A small plate presses two arm roots of a quadcopter onto the base, and carries two slim legs of the camera pod. One is used at each end of the frame. Datum: frame centre, x across, y toward that end.

- The arms below are 12 mm wide and run outward at 35.5 degrees from the x axis.
- M3 bolts come up at (±20.8, 38.4) and must find their thread at this plate.
- M3 bolts pass through at (±11.6, 25.0) into the legs above.
- A leg's sole is 5.1 mm wide in x and reaches from y 21.8 to 27.5 at most. With only one bolt it must not turn.
- The smallest sole bears on 15.5 mm², and its bolt is tightened to 0.8 N m. A push on the pod adds up to 140 N, up or down, at a leg.
- Bare circuit boards fill the space up to y 18.
- 2,000 pieces a year.

Two millimetres of phenolic laminate can't hold an M3 thread, so the outer bolts get knurled press nuts. Their holes are 4.2 mm with a 0.3 mm lead-in, and the nuts' heads pull down on the top face. The laminate also insulates beside the boards.

Each leg stands in a groove 5.2 mm wide and 0.8 mm deep, which leaves 1.2 mm below it. With 0.05 mm of play at each side the leg can't turn. The cutter leaves round corners, so the groove runs on past the sole, and it is open toward the boards.

At 0.8 N m a bolt pulls about 1,330 N, which puts 86 MPa under the smallest sole. With the push I estimate 136 at its edge, the limit of this laminate, so that gets tested first.

The outline follows the arms. Ears 8.5 mm wide surround the nuts, and the inner edge stops at y 21.5, clear of the boards. The plate is routed, grooves included.

The part in build123d (millimetres):

```python
"""Clamp plate."""

import math
from build123d import *

CLAMP_T = 2
M3_CLEAR = 3.2
LEAD_IN = 0.3
CORNER_R, BLEND_R = 1.2, 2
MOTOR = (77, 78.5)
ARM_ANGLE = 35.5
NUT_REACH = 69
ROOT_R = 3
BODY_L = 77.5
EAR_R = 4
CLAMP_EAR_W = 8.5
CLAMP_X, CLAMP_Y = 16.5, 21.5
CLAMP_WAIST, CLAMP_TOE_X = (5, 26), 7.5
GROOVE_DEPTH = 0.8  # each foot and post stands in a groove that keeps it from turning on its bolt
NUT_HOLE_D = 4.2
LINK_X, LINK_W = 11.6, 5.1  # the legs' place and width in x
SIDE_PLAY = 0.05  # at each side of a leg in its groove
POST_Y, POST_D = 25, 5


def step(point, length, angle):
    """The point that lies length away from point, at that angle."""
    return (point[0] + length * math.cos(math.radians(angle)), point[1] + length * math.sin(math.radians(angle)))


NUT = step(MOTOR, -NUT_REACH, ARM_ANGLE)
SIDES = (1, -1)


def beside_arm(past_nut, across):
    """A point of the plan, measured along and across the arm on the +x side from its nut."""
    return step(step(NUT, past_nut, ARM_ANGLE), across, ARM_ANGLE + 90)


def arm_edge(across, x=None, y=None):
    """Where a line that runs beside that arm's centre line reaches x or y."""
    start, slope = beside_arm(0, across), math.tan(math.radians(ARM_ANGLE))
    return (x, start[1] + (x - start[0]) * slope) if y is None else (start[0] + (y - start[1]) / slope, y)


def corner_near(sketch, point):
    return sketch.vertices().sort_by_distance((*point, 0))[0]


def rounded_polygon(corners):
    """A face through corners (x, y, radius)."""
    area = sum(a[0] * b[1] - b[0] * a[1] for a, b in zip(corners, corners[1:] + corners[:1]))
    with BuildSketch() as face:
        Polygon(*[c[:2] for c in corners[:: 1 if area > 0 else -1]], align=None)
        for x, y, radius in corners:
            if radius:
                fillet(corner_near(face, (x, y)), radius)
    return face.sketch


def both_sides(corners):
    """Corners of the +x half, followed by those of the other."""
    return corners + [(-x, y, radius) for x, y, radius in corners[::-1] if x]


def leg_grooves():
    """Open toward the bay, with their round corners beyond the soles."""
    start, end = CLAMP_Y - CORNER_R, POST_Y + POST_D / 2 + CORNER_R
    with BuildSketch(Plane.XY.offset(CLAMP_T)) as grooves:
        with Locations(*[(side * LINK_X, (start + end) / 2) for side in SIDES]):
            RectangleRounded(LINK_W + 2 * SIDE_PLAY, end - start, CORNER_R)
    return grooves.sketch


grooves = leg_grooves()
half = CLAMP_EAR_W / 2
outline = rounded_polygon(both_sides([
    (*CLAMP_WAIST, BLEND_R),
    (CLAMP_TOE_X, CLAMP_Y, ROOT_R),
    (CLAMP_X, CLAMP_Y, ROOT_R),
    (*arm_edge(-half, x=CLAMP_X), BLEND_R),
    (*beside_arm(half, -half), EAR_R),
    (*beside_arm(half, half), EAR_R),
    (*arm_edge(half, y=BODY_L / 2), BLEND_R),
]))
with BuildPart() as plate:
    extrude(outline, CLAMP_T)
    extrude(grooves, -GROOVE_DEPTH, mode=Mode.SUBTRACT)
    with Locations(*[(side * NUT[0], NUT[1], CLAMP_T) for side in SIDES]):
        CounterSinkHole(NUT_HOLE_D / 2, NUT_HOLE_D / 2 + LEAD_IN, counter_sink_angle=90)
    with Locations(*[(side * LINK_X, POST_Y) for side in SIDES]):
        Hole(M3_CLEAR / 2)

result = plate.part
```
